Granules fall from a drone's hopper onto a turning disc that throws them out to both sides. Design the disc. They must leave at 10 m/s or more.

Datum: the shaft's axis and the face of the washer that holds the disc from below; heights go up. The shaft is 8 mm with a flat 3 mm from its axis, which ends at height 12. It turns at 1,300 rpm, anticlockwise from above, with 0.9 N m and up to 2 at the start.

Grain drops through two 80 degree openings between radius 21 and 47. The ceiling is at height 21. A fender's lip hangs down to height 13 at radius 118, and the grain must pass under it. Fertiliser is abrasive and corrosive, and the disc is hosed down daily. 30,000 a year.

At 1,300 rpm, 10 m/s needs a radius of at least 74. I take a disc of 170 with vanes out to radius 83, which move at 11.3 m/s there.

Six vanes start at radius 18, inside the openings, so all the grain lands among them. They reach height 11, which is 2 below the fender's lip. Their outer ends trail the inner ones by 25 degrees. Even spacing keeps the disc in balance.

PA6-GF30 doesn't corrode, and vanes, hub and disc come out of one mould with a straight pull. The disc is 2.5 thick; shallow ribs and a ring underneath stiffen it. The hub is 12 high to use the whole flat, and its D-shaped bore drives without a key. How fast the vanes wear is to be tested with real fertiliser.

The part in build123d (millimetres):

```python
"""Spinner."""

from math import cos, radians, sin, tan
from build123d import *

Z = Vector(0, 0, 1)
DRAFT = 1
WALL = 2.5
SPINNER_BEARING = (8, 10.6, 16, 5)  # 688: bore, inner ring, outside, width
SPINNER_D = 170
SPINNER_HUB = 12
VANES = 6
SPINDLE_FLAT = 3


def point(frame, *xyz):
    return (frame * Pos(Vector(*xyz))).position


def way(frame, direction):
    return point(frame, direction) - frame.position


def polar(r, angle, z=0):
    return Vector(r * cos(radians(angle)), r * sin(radians(angle)), z)


def outline(points, radius=0, plane=Plane.XY):
    points = [tuple(p)[:2] for p in points]
    if sum(a[0] * b[1] - a[1] * b[0] for a, b in zip(points, points[1:] + points[:1])) < 0:
        points.reverse()
    with BuildSketch(plane) as sketch:
        Polygon(*points, align=None)
        if radius:
            fillet(sketch.vertices(), radius)
    return sketch.sketch


def turned(profile, at=Pos(), mode=Mode.ADD):
    """Revolves (r, z) points about the z axis of a place."""
    revolve(outline(profile, plane=Plane(at * Plane.XZ.location)), Axis(at.position, way(at, Z)), mode=mode)


def rod(a, b, d, d_end=None):
    a, b = Vector(a), Vector(b)
    plane, length = Plane(a, z_dir=b - a), (b - a).length
    return Solid.make_cone(d / 2, d_end / 2, length, plane) if d_end else Solid.make_cylinder(d / 2, length, plane)


def rib(a, b, z_root, z_tip, t, draft=DRAFT):
    """A drafted wall from a to b in plan, t thick at its tip."""
    a, b = Vector(*tuple(a)[:2]), Vector(*tuple(b)[:2])
    grow = 2 * abs(z_tip - z_root) * tan(radians(draft))
    return Solid.make_loft([Wire.make_rect((b - a).length + g, t + g, Plane((a + b) / 2 + Z * z, x_dir=b - a, z_dir=Z))
                            for z, g in ((z_root, grow), (z_tip, 0))], True)


def cut(*solids):
    add(list(solids), mode=Mode.SUBTRACT)


def flatted(d, flat, z0, z1):
    """A round seat with one flat toward +x."""
    return rod((0, 0, z0), (0, 0, z1), d).split(Plane.YZ.offset(flat), Keep.BOTTOM)


r = SPINNER_D / 2
with BuildPart() as part:
    turned([(0, 0), (26, 0), (26.1, -2.5), (27.9, -2.5), (28, 0), (r, 0), (r, WALL), (7.4, WALL), (7, SPINNER_HUB), (0, SPINNER_HUB)])
    for a in range(0, 360, 360 // VANES):
        add([rib(polar(18, a + 25), polar(r - 2, a), WALL, SPINNER_HUB - 1, 2), rib(polar(27, a + 14), polar(r - 2, a), 0, -2.4, 1.8)])
    cut(flatted(SPINNER_BEARING[0] + 0.1, SPINDLE_FLAT + 0.05, 0, SPINNER_HUB))

result = part.part
```
